The mower's main cover stops short of the front, and the battery bay there still lies open from above. Please close it. One a year.

Datum is the drive axle and the centre line. The main cover's front edge is 38.5 mm ahead of the axle, its sheet is 0.9 mm thick, and its top is at height 232. The case ends 120 mm ahead and 163 mm to each side. A rail at height 230.2 supports you from below. The main cover has a sunk screw, 14 mm across, 150 mm left of centre and 26 ahead of the axle.

The sealed battery and the motors need air. Water that gets in is caught by a tray from 84 mm right to 137 mm left, reaching 97 mm ahead, which hangs from your underside on two tape strips, 5 mm wide, along its left and right edges. It's outdoors in showers, and hands will lift it.

The rail and the main cover leave exactly two sheets between heights 230.2 and 232, so this is a 0.91 mm sheet that lies one thickness lower and slips under the cover's edge. The overlap is an 8 mm tongue, glued there. It stops 138 mm from the centre, which keeps it clear of the sunk screw. That leaves a slit 0.5 mm wide and 25 mm long between the two sheets at each end of the tongue, and rain that entered there would miss the tray. So both slits are filled with a bead of neutral-cure silicone, which doesn't attack the steel, when the tongue is glued. The two sheets lift off as one, so the bead isn't torn.

For air there are two rows of 44 slots, each 2.2 × 17 mm, about 33 cm² in all. They lie between 78 mm right and 131 mm left, so all are over the tray and between its tape strips.

The front edge is bent down 6 mm and the left edge about 10, which stiffens the sheet and sheds water outside the case. The right edge stays flat. A 1 mm relief at the corner lets the two bends meet without tearing.

It's DC01 steel, laser-cut, since one piece pays for no tool. Both faces of the flat are brushed before bending to take the sharpness off the slots, and the part is painted. Brushing the faces would leave the four free corners of the two lips square, to scratch the hands that lift it, so they are rounded to 2 mm in the flat.

The part in build123d (millimetres):

```python
"""Cover extension, drawn upside down: its top face is z = 0 and the lips point up. x runs to the mower's right from the centre line, y to its rear from the axle."""

import math
from build123d import *

CASE_X = 163
CASE_FRONT = -120
COVER_T, COVER_R, COVER_FRONT = 0.91, 0.91, -38.5
COVER_LIPS = (8, 11)
COVER_LAP = 8
COVER_SCREWS = [(150, y) for y in (-26, 125.5, 362)]
VENT_X, VENT_PITCH, VENTS, VENT_W, VENT_L = 26.5, 4.8, 44, 2.2, 17
EXTENSION_ROWS = (-56.5, -86.5)


def outline(points):
    """A face through (x, y) or (x, y, corner radius)."""
    face = Face(Wire.make_polygon([p[:2] for p in points]))
    for p in (p for p in points if len(p) == 3):
        face = face.fillet_2d(p[2], [face.vertices().sort_by_distance((*p[:2], 0))[0]])
    return face if face.normal_at().Z > 0 else -face


def allowance(angle, radius, t):
    """Length of a bend in the flat."""
    return math.radians(abs(angle)) * (radius + (0.38 if radius <= t else 0.43) * t)


def fold(flat, t, bends):
    """Sheet from its flat. A bend is (start, end, angle, radius): the line where it begins, with its flange on the right; a flange takes along what was bent on it before."""
    base, solids = flat.face(), []
    for start, end, angle, radius in bends:
        a, along = Vector(*start), (Vector(*end) - Vector(*start)).normalized()
        out, length, width = along.cross(Vector(0, 0, 1)), (Vector(*end) - a).length, allowance(angle, radius, t)
        strip = lambda u, v: outline([(p.X, p.Y) for p in (a + out * u, a + out * v, a + out * v + along * length, a + out * u + along * length)])
        zone = strip(0, width)
        rest = base.cut(zone).faces().sort_by(lambda f: f.area)
        hinge = Axis(a + Vector(0, 0, t + radius), -along)
        swung = lambda solid: solid.translate(-out * width).rotate(hinge, angle)
        solids = [swung(solid) if (solid.center() - a).dot(out) > width else solid for solid in solids]
        for neck in base.intersect(zone).faces():
            root = min(neck.edges(), key=lambda e: (e.center() - a).dot(out))
            solids.append(Solid.revolve(Face.extrude(root, (0, 0, t)), angle, hinge))
        solids += [swung(Solid.extrude(f, (0, 0, t))) for f in rest[:-1]]
        base = rest[-1]
    return Solid.extrude(base, (0, 0, t)).fuse(*solids)


def vents(rows):
    return [(VENT_X + (k - (VENTS - 1) / 2) * VENT_PITCH, y) for y in rows for k in range(VENTS)]


def lip_end(height):
    """How far a lip of the covers reaches in the flat, from the start of its bend."""
    return allowance(90, COVER_R, COVER_T) + height - COVER_R - COVER_T


def pierced(points, rows):
    """A cover's flat, seen from inside, with its vent slots."""
    slots = [Wire.make_rect(VENT_W, VENT_L).moved(Pos(-x, y)) for x, y in vents(rows)]
    return Face(outline(points).outer_wire(), slots)


COVER_ROOT = CASE_X - COVER_R - COVER_T
COVER_RELIEF = 1


def extension_flat():
    """The lips' free corners are rounded for the hands that lift it; the slits of 0.5 beside the tongue are filled with sealant."""
    front, rear, side = CASE_FRONT + COVER_R + COVER_T, COVER_FRONT + COVER_LAP, COVER_ROOT + lip_end(COVER_LIPS[1] - COVER_T)
    x, y, nose, lap = COVER_ROOT - COVER_RELIEF, front + COVER_RELIEF, front - lip_end(6), COVER_SCREWS[0][0] - 12
    flat = pierced([(-x, nose, 2), (CASE_X, nose, 2), (CASE_X, COVER_FRONT - 0.5), (lap, COVER_FRONT - 0.5), (lap, rear), (-lap, rear), (-lap, COVER_FRONT - 0.5), (-side, COVER_FRONT - 0.5, 2),
                    (-side, y, 2), (-x, y)], EXTENSION_ROWS)
    return flat, [((-COVER_ROOT, COVER_FRONT), (-COVER_ROOT, y - 0.5), 90, COVER_R), ((-x - 0.5, front), (CASE_X + 1, front), 90, COVER_R)]


flat, bends = extension_flat()
with BuildPart() as extension:
    add(fold(flat, COVER_T, bends))

result = extension.part
```
